Design the central pinion of a 10:1 planetary reducer. Zero is the end face of the input hub that carries it.

- Hub: 8 mm bore, 10.5 deep, 13 mm outside. The pinion must be held without play and close the bore against grease.
- Planets: three, with 48 teeth, right hand, normal module 0.5, 20°, helix 13°, shift -0.55. Their axes are 15.39 from the centre, and their 10 mm faces are centred at 13.2.
- The fixed ring has 108 teeth, which with the ratio sets 12 here.
- The room around it is 16 mm across and ends at 21.3.
- Torque 2.8 N m, 8.4 in an emergency stop; axial thrust 210 N at rated load, either way.
- 3,000 rpm, 6,000 peak, in grease.

Yearly need: 1,200.

Twelve teeth of module 0.5 make a slender pinion, so strength decides its shape. A shift of +0.55 thickens the tooth roots. Below the teeth the neck is 5.4 mm, just under the roots, so that the hob can run out. In a stop it sees √3 × 16 × 8,350 / (π × 5.4³) = 470 MPa, before notch effects, against a core yield of at least 635 MPa. Fillets of 1 mm at the collar and 0.5 mm at the teeth soften those notches.

It is turned from 16MnCr5, knurled, hobbed, case-hardened and polished; the shank's plain seat is then ground true to the teeth. The teeth are 11 mm wide, 0.5 mm beyond the planets at each end.

The shank is 10 mm long. It ends in a plain seat, 3.3 mm long and 0.02 mm larger than the hub's bore. That press fit centres the pinion and seals the bore. A 9.5 mm collar stops it at the hub's face.

A straight knurl between the collar and the seat carries the torque, because friction alone is too little to rely on in a stop. On a plain shank 8.4 mm would bear. There 0.02 mm of interference presses with about 160 MPa, which at a friction of 0.08 holds π / 2 × 0.08 × 160 × 8² × 8.4 = 10,800 N mm. The stop's 8.4 N m would take 0.016 mm of that interference and leave 0.004 mm for both tolerances and the flattened roughness.

The knurl is 4 mm long and 8.2 mm across, with 43 ribs at a pitch of 0.6 mm. Rolled before hardening, it cuts its own splines, 0.1 mm deep, in the hub's softer 42CrMo4. In a stop their flanks see 8,400 / (4 × 43 × 0.1 × 4) = 122 MPa, against a yield of at least 650 MPa, quenched and tempered. A groove between knurl and seat takes the chips, which the seat shuts in, and lets the grinding wheel run out.

The part in CadQuery (millimetres):

```python
"""Sun."""

import math
import cadquery as cq

EDGE = 0.3  # broken edges
LEAD_IN = 0.5  # at pilots, seats and shaft ends
PRESS = 0.02  # interference of the dowels and the sun's shank
UNDERCUT_W, UNDERCUT_DEPTH = 1.1, 0.2  # for the grinding wheel at a shoulder
MODULE = 0.5  # normal, DIN 780
PRESSURE_ANGLE = 20
HELIX = 13  # sun left hand, planets and ring right hand
SUN_TEETH = 12
SHIFT = 0.55  # plus on the sun, for a thick root; minus on planets and ring
TIP_CLEARANCE = 0.25 * MODULE
OVERSIZE = 0.5  # by which a gear's blank stands over the tips, and its toothing over the faces
GEAR_W = 11  # sun and ring
PLANET_W = 13
FACE_MODULE = MODULE / math.cos(math.radians(HELIX))
SUN_TIP_D = FACE_MODULE * SUN_TEETH + 2 * MODULE * (1 + SHIFT)
SUN_LEAD = -math.pi * FACE_MODULE * SUN_TEETH / math.tan(math.radians(HELIX))
ADAPTER_H = 20
CLAMP_Z = 11.5
COVER_H = 24.5
FRONT_SEAT_AT = 19.5
WINDOW_BELOW = 0.2  # the front bearing
PLANET_FLOAT = 0.2  # more than window, planet and washers stray together
WASHER_T = 0.5
WINDOW_H = PLANET_W + 2 * WASHER_T + PLANET_FLOAT
HUB_L = 38
CLAMP_W = 11
SUN_SHANK_D, SUN_SHANK_L = 8, 10  # its press fit centres it and shuts the hub against the grease
SUN_KNURL_D, SUN_KNURL_L = 8.2, 4  # a hard straight knurl under the collar cuts its own splines in the hub, at any angle
SUN_KNURL_RIBS, SUN_KNURL_GROOVE = 43, 0.37  # pitch 0.6; the side of the square whose corner cuts a groove of 90 degrees
SUN_COLLAR_D, SUN_COLLAR_T = 9.5, 1
SUN_NECK_D = 5.4  # just under the roots, for the hob to run out
SUN_NECK_R, SUN_TEETH_R = 1, 0.5  # its fillets at the collar and at the teeth
COVER_Z = ADAPTER_H
HOUSING_Z = COVER_Z + COVER_H
FRONT_BEARING_Z = HOUSING_Z + FRONT_SEAT_AT
MESH_Z = FRONT_BEARING_Z - WINDOW_BELOW - WINDOW_H / 2
HUB_Z = CLAMP_Z - CLAMP_W / 2 - LEAD_IN
SUN_Z = HUB_Z + HUB_L
SUN_TEETH_AT = MESH_Z - GEAR_W / 2 - SUN_Z


def polar(radius, angle):
    return radius * math.cos(math.radians(angle)), radius * math.sin(math.radians(angle))


def chamfered(corners):
    """An outline of (diameter, z) or (diameter, z, chamfer) corners, as (radius, z) points."""
    plain, points = [cq.Vector(c[0] / 2, c[1]) for c in corners], []
    for k, (corner, here) in enumerate(zip(corners, plain)):
        neighbours = (plain[k - 1], plain[(k + 1) % len(plain)])
        points += [here + (other - here).normalized() * corner[2] for other in neighbours] if len(corner) > 2 else [here]
    return [(p.x, p.y) for p in points]


def undercut(d, shoulder, way):
    """The corners of a grinding undercut, from a seat that lies on the side way of its shoulder."""
    floor = d - 2 * UNDERCUT_DEPTH
    return [(d, shoulder + way * UNDERCUT_W), (floor, shoulder + way * UNDERCUT_W), (floor, shoulder)]


def half_tooth(teeth, shift, r):
    """The angle from the middle of a tooth to its involute flank at the radius r."""
    pitch_r = FACE_MODULE * teeth / 2
    face_angle = math.atan(math.tan(math.radians(PRESSURE_ANGLE)) / math.cos(math.radians(HELIX)))
    thickness = FACE_MODULE * (math.pi / 2 + 2 * shift * math.tan(math.radians(PRESSURE_ANGLE)))
    roll = math.acos(min(pitch_r * math.cos(face_angle) / r, 1))
    return math.degrees(thickness / (2 * pitch_r) + math.tan(face_angle) - face_angle - math.tan(roll) + roll)


def tooth_section(plane, teeth, shift):
    """Involute teeth with round roots, one of them on the plane's +x."""
    pitch_r = FACE_MODULE * teeth / 2
    low, high = pitch_r + MODULE * (shift - 1), pitch_r + MODULE * (shift + 1)
    root = low - TIP_CLEARANCE
    flank = [(r, half_tooth(teeth, shift, r)) for r in (low + (high - low) * k / 6 for k in range(7))]
    step = 360 / teeth
    section = cq.Workplane(plane).moveTo(*polar(low, -flank[0][1]))
    for middle in (k * step for k in range(teeth)):
        rising = [polar(r, middle - half) for r, half in flank]
        falling = [polar(r, middle + half) for r, half in reversed(flank)]
        section = (
            section.spline(rising[1:], includeCurrent=True)
            .threePointArc(polar(high, middle), falling[0])
            .spline(falling[1:], includeCurrent=True)
            .threePointArc(polar(root, middle + step / 2), polar(low, middle + step - flank[0][1]))
        )
    return section.close()


def helical(teeth, shift, middle, width, lead):
    """The teeth twisted along their helix; at the height middle one of them stands on +x."""
    twist = 360 * width / lead
    start = cq.Plane(origin=(0, 0, middle - width / 2), xDir=(*polar(1, -twist / 2), 0), normal=(0, 0, 1))
    return tooth_section(start, teeth, shift).twistExtrude(width, twist)


shank_d, top, blank_d = SUN_SHANK_D + PRESS, SUN_TEETH_AT + GEAR_W, SUN_TIP_D + 2 * OVERSIZE
knurl_end = -UNDERCUT_W - SUN_KNURL_L  # the undercut below it also takes the chips
gaps = (
    cq.Workplane("XY", origin=(0, 0, SUN_TEETH_AT - SUN_TEETH_R))
    .circle(blank_d / 2 + OVERSIZE)
    .extrude(GEAR_W + 2 * SUN_TEETH_R)
    .cut(helical(SUN_TEETH, SHIFT, top - GEAR_W / 2, GEAR_W + 2 * SUN_TEETH_R + OVERSIZE, SUN_LEAD))
)
sun = (
    cq.Workplane("XZ")
    .polyline(chamfered([
        (0, -SUN_SHANK_L), (shank_d, -SUN_SHANK_L, LEAD_IN), *undercut(shank_d, knurl_end, -1), (SUN_KNURL_D, knurl_end), (SUN_KNURL_D, -UNDERCUT_W),
        *undercut(shank_d, 0, -1)[1:], (SUN_COLLAR_D, 0), (SUN_COLLAR_D, SUN_COLLAR_T, EDGE),
        (SUN_NECK_D, SUN_COLLAR_T), (SUN_NECK_D, SUN_TEETH_AT), (blank_d, SUN_TEETH_AT), (blank_d, top, OVERSIZE + EDGE), (0, top)]))
    .close()
    .revolve(360, (0, 0, 0), (0, 1, 0))
)
reach = SUN_NECK_D / 2 + 0.1  # round the neck, but inside the collar and the blank
for z, radius in ((SUN_COLLAR_T, SUN_NECK_R), (SUN_TEETH_AT, SUN_TEETH_R)):
    neck_end = cq.selectors.BoxSelector((-reach, -reach, z - 0.1), (reach, reach, z + 0.1), boundingbox=True)
    sun = sun.edges(neck_end).fillet(radius)
sun = sun.cut(gaps)

# The knurl's grooves run from one undercut into the other
grooves = (
    cq.Workplane("XY", origin=(0, 0, -UNDERCUT_W / 2))
    .polarArray(SUN_KNURL_D / 2, 0, 360, SUN_KNURL_RIBS)
    .polygon(4, SUN_KNURL_GROOVE * math.sqrt(2))
    .extrude(-SUN_KNURL_L - UNDERCUT_W)
)
result = sun.cut(grooves)
```
